Case for the last gear stage of a robot's drive wheel, filled with grease. Datum: the wheel axis and the end face of the axle beam.
- Beam: four M8 threads at (±32, ±32); a 46 mm axle collar comes through.
- Three spur gears in line: tip diameters 125, 55 and 65 mm, at 0, 85 and 140 mm. Their teeth lie 13 to 28 mm from the beam's face.
- The middle gear turns on a fixed 16 mm pin, loaded with 3.3 kN, which must not creep out. A lid holds its outer end in a blind seat.
- Gearmotor on the beam's side at 140 mm: 50 mm spigot, four M5 threads on a 70 mm circle.
- The lid closes the case 30 mm from the beam's face.
- The axis runs 100 mm above the floor; keep 20 mm clear.
- 320 a year.

Gear centres matter most here, so all three are bored in one set-up on the mill. The case is cut from 6061 plate, which keeps the weight at the wheel low.

It is 30 mm deep with a 10 mm floor, which leaves 3 mm under the teeth. The rooms are 128, 62 and 84 mm wide. The first clears its gear by 1.5 mm. The last is much wider than its gear, because the heads of the motor screws must fit inside.

Around the axle the outside radius is 74 mm. That gives a 10 mm wall, enough for the lid's M5 threads, and leaves 26 mm to the floor.

The pin's seat is blind, 8 mm deep, so the pin can't walk out. It takes half of 3.3 kN on 16 x 8 mm, about 13 MPa. Screws into beam and motor are countersunk, as the gears run right above them.

The part in OpenSCAD (millimetres):

```openscad
/*
Gear case. Packed with grease; liquid sealant closes its faces against the beam and the motor.

Z is the wheel axis and points to the lid; the beam's end face lies on z = 66, and the motor toward +X.
*/

$fn = 192;
eps = 0.01;

// ISO metric coarse: [thread, size]
PITCH = [[3, 0.5], [4, 0.7], [5, 0.8], [6, 1], [8, 1.25], [10, 1.5], [12, 1.75], [20, 2.5]];
CLEAR = [[3, 3.4], [4, 4.5], [5, 5.5], [6, 6.6], [8, 9], [10, 11], [12, 13.5]];
CORE = [[3, 2.5], [4, 3.3], [5, 4.2], [6, 5], [8, 6.8], [10, 8.5], [12, 10.2], [20, 17.5]];
SUNK = 2.24;  // ISO 10642: head over thread diameter
GEAR_M = 2.5;
HUB_TEETH = 48;
IDLER_TEETH = 20;
PINION_TEETH = 24;
IDLER_U = GEAR_M * (HUB_TEETH + IDLER_TEETH) / 2;
MOTOR_U = IDLER_U + GEAR_M * (IDLER_TEETH + PINION_TEETH) / 2;
AXLE_BEAM_END = 66;
STUB_COLLAR = 46;
CASE_FLOOR = 76;
CASE_TOP = 96;
CASE_R = 74;
CASE_NOSE_R = 53;
LID_SCREW_R = 69;
CASE_ROOMS = [[0, 128], [IDLER_U, 62], [MOTOR_U, 84]];  // [place, diameter]
CASE_SCREWS = [for (u = [-32, 32], v = [-32, 32]) [u, v]];
LID_SCREWS = concat(
    [for (a = [75, 145, 215, 285]) LID_SCREW_R * [cos(a), sin(a)]],
    [for (v = [-41, 41]) [MOTOR_U + 24, v]]
);
LID_THREAD = 11;
IDLER_PIN = 16;
IDLER_SEAT = 8;
IDLER_PIN_HOLE = IDLER_PIN - 0.05;
MOTOR_SPIGOT = 50;
MOTOR_PCD = 70;
MOTOR_SCREWS = [for (a = [45, 135, 225, 315]) [MOTOR_U + MOTOR_PCD / 2 * cos(a), MOTOR_PCD / 2 * sin(a)]];

// Holes go down from the face at height z.
module holes(z, points, d, depth) {
    for (p = points)
        translate([p[0], p[1], z - depth])
            cylinder(d = d, h = depth + eps);
}

// Thread to depth; the core hole goes three pitches further.
module blind_taps(z, points, d, depth) {
    holes(z, points, d, depth);
    holes(z, points, lookup(d, CORE), depth + 3 * lookup(d, PITCH));
}

module countersinks(z, points, d, depth) {
    clear = lookup(d, CLEAR);
    sink = (SUNK * d - clear) / 2;
    holes(z, points, clear, depth);
    for (p = points)
        translate([p[0], p[1], z - sink])
            cylinder(r1 = clear / 2, r2 = SUNK * d / 2 + eps, h = sink + eps);
}

module case_outline() {
    hull() {
        circle(CASE_R);
        translate([MOTOR_U, 0]) circle(CASE_NOSE_R);
    }
}

module case() {
    through = CASE_FLOOR - AXLE_BEAM_END + eps;
    difference() {
        translate([0, 0, AXLE_BEAM_END])
            linear_extrude(CASE_TOP - AXLE_BEAM_END)
                case_outline();
        for (room = CASE_ROOMS)
            holes(CASE_TOP, [[room[0], 0]], room[1], CASE_TOP - CASE_FLOOR);
        holes(CASE_FLOOR, [[0, 0]], STUB_COLLAR, through);
        holes(CASE_FLOOR, [[MOTOR_U, 0]], MOTOR_SPIGOT, through);
        holes(CASE_FLOOR, [[IDLER_U, 0]], IDLER_PIN_HOLE, IDLER_SEAT);  // blind, like the lid's: the pin can't walk out
        countersinks(CASE_FLOOR, CASE_SCREWS, 8, through);
        countersinks(CASE_FLOOR, MOTOR_SCREWS, 5, through);
        blind_taps(CASE_TOP, LID_SCREWS, 5, LID_THREAD);
    }
}

case();
```
